- Joins the two side frames of a tracked cargo robot and carries its hull. The same piece serves front and rear.
- Datum: the robot's centreline and the top face, on which the hull's flat floor lies.
- Ends: the side rails' inner faces, 355 mm either side of centre. The rails are 40 mm high, tops flush.
- Hull bolts: M8, into turned steel bosses 17.9 mm across and 14 mm long, at 150 mm either side.
- The rear one carries two sprocket arms of 60 x 40 mm section on its rear face, 303 mm either side. Each may bring 1,000 N vertically, 185 mm behind the member's middle, and is itself twisted about its length with up to 200 N m.
- The front one carries a 50 mm square towing tube at its centre.
- Hull load: 1,400 N on each member, and three times that in a jolt.
- Rain and mud; 60 needed a year.

This piece is bent by the hull and twisted by the sprocket arms, so a closed section suits it better than angle or channel. I take 60 x 40 x 2 tube in S235, laid flat to match the rails, and saw it to 710 mm.

Each boss carries 700 N at 205 mm from the rail: 144 N m. Even if I ignore the boss that fills the 18 mm hole, the section there sees 38 MPa, or 113 in a jolt. The 200 N m in the arms can add another 52 MPa of bending. One arm's vertical load twists the member with 185 N m, which gives 21 MPa of shear in the closed wall.

The two boss holes go through the top wall only, so each boss is welded in from above. A 5 mm hole in the middle of the underside lets gas out during welding and water out afterwards. Both members are drilled alike, so they can't be mixed up in the jig.

The part in OpenSCAD (millimetres):

```openscad
// Cross member. X runs along it, across the robot; the origin lies in the middle of the tube, 20 mm below the top face.

$fn = 96;
eps = 0.01;

SIDES = [-1, 1]; // right, left
TRACK_Y = 385;
TUBE_W = 60;
TUBE_H = 40;
TUBE_T = 2;
CROSS_L = 2 * TRACK_Y - TUBE_W;
VENT_D = 5; // vents and drains of closed tubes
BOSS_D = 18;
BOSS_Y = 150;

module rounded_rectangle(w, h, r) {
    offset(r = r)
        square([w - 2 * r, h - 2 * r], center = true);
}

module box_section(w, h, wall) {
    difference() {
        rounded_rectangle(w, h, 2 * wall);
        rounded_rectangle(w - 2 * wall, h - 2 * wall, wall);
    }
}

module member() {
    difference() {
        rotate([90, 0, 90])
            linear_extrude(height = CROSS_L, center = true)
                box_section(TUBE_W, TUBE_H, TUBE_T);

        for (side = SIDES)
            translate([side * BOSS_Y, 0, TUBE_H / 2 - 2 * TUBE_T])
                cylinder(d = BOSS_D, h = 2 * TUBE_T + eps);

        translate([0, 0, -TUBE_H / 2])
            cylinder(d = VENT_D, h = 4 * TUBE_T, center = true);
    }
}

member();
```
